Wanted: the narrow outer cover between a vehicle's scanner slot and its lifting deck, for half of one side.

Datum: mid-length of the vehicle, and the floor.

- Slot's upper edge at 361 mm; the empty deck comes down to 453 mm, a loaded one up to 4.6 mm lower, and neither may touch the cover
- Joints to the next covers 2 mm wide, their middles at 0 and 2,365 mm
- Steel rail behind, with M5 threads 413 mm high, at 12, 393, 786, 1,179, 1,572, 1,965 and 2,353 mm
- The slot's ceiling is two steel angles, each 1,181 mm long with a 22 mm upright leg, carried by this cover along its lower edge
- The shop's press brake is 1,250 mm long
- Knocks from people and trolleys; 120 a year

A return flange bent along the whole length would need a brake almost twice as long as the shop's. The ceiling already comes as two shorter angles, so the band itself can stay flat, and the angles are spot-welded behind it. They also stiffen its lower edge.

It is 2 mm DC01, cut by laser, 2,363 × 83. Each end stops 1 mm short of the joint's middle. The lower edge lies on the slot's edge at 361, and the upper one at 444 leaves 9 mm under the empty deck and 4.4 under a loaded one. An edge at 448 would leave 5 and 0.4, which is too tight: the screws' play lets the band sit 0.25 higher and its coating adds about 0.1, so a welded rail or deck that is 0.1 out of straight would make them touch. The deck's designer is asked to have its rests set with the empty deck 9 over the band, no longer 5, or the deck follows the band down and the gain is lost. The designer of the corner and end covers is asked to bring their upper edges down from 448 to 444 too, so that no step is left at the joint and the rests can be set from any cover.

Seven 5.5 mm holes in one row match the rail, so no stretch longer than 393 is left unheld when a trolley hits it. The band is powder-coated after welding, which covers the seams as well.

The part in FreeCAD (millimetres):

```python
"""Side band."""

import FreeCAD as App
import Part
from FreeCAD import Vector

HALF_L = 2600
SKIN, SEAM_GAP, SEAM_BACK = 2, 2, 235
SEAM_Y = HALF_L - SEAM_BACK
BAND_Z = (361, 444)  # the loaded deck comes down to 448.4
SEAM_SCREW = 12
BAND_ROW = 413
BAND_SIDE_SCREWS = [SEAM_SCREW, *(393 * k for k in range(1, 6)), SEAM_Y - SEAM_SCREW]
CLEAR = {2.2: 2.4, 3: 3.4, 4: 4.5, 5: 5.5, 6: 6.6, 8: 9, 10: 11, 12: 13.5, 16: 17.5}  # ISO 273 medium

SIDE_SPAN = (SEAM_GAP / 2, SEAM_Y - SEAM_GAP / 2)
ends = SIDE_SPAN
screws = BAND_SIDE_SCREWS

strip_ = Part.makeBox(ends[1] - ends[0], BAND_Z[1] - BAND_Z[0], SKIN, Vector(ends[0], BAND_Z[0], 0))
strip_ = strip_.cut([Part.makeCylinder(CLEAR[5] / 2, SKIN, Vector(x, BAND_ROW, 0)) for x in screws])

result = strip_
Part.show(result)
```
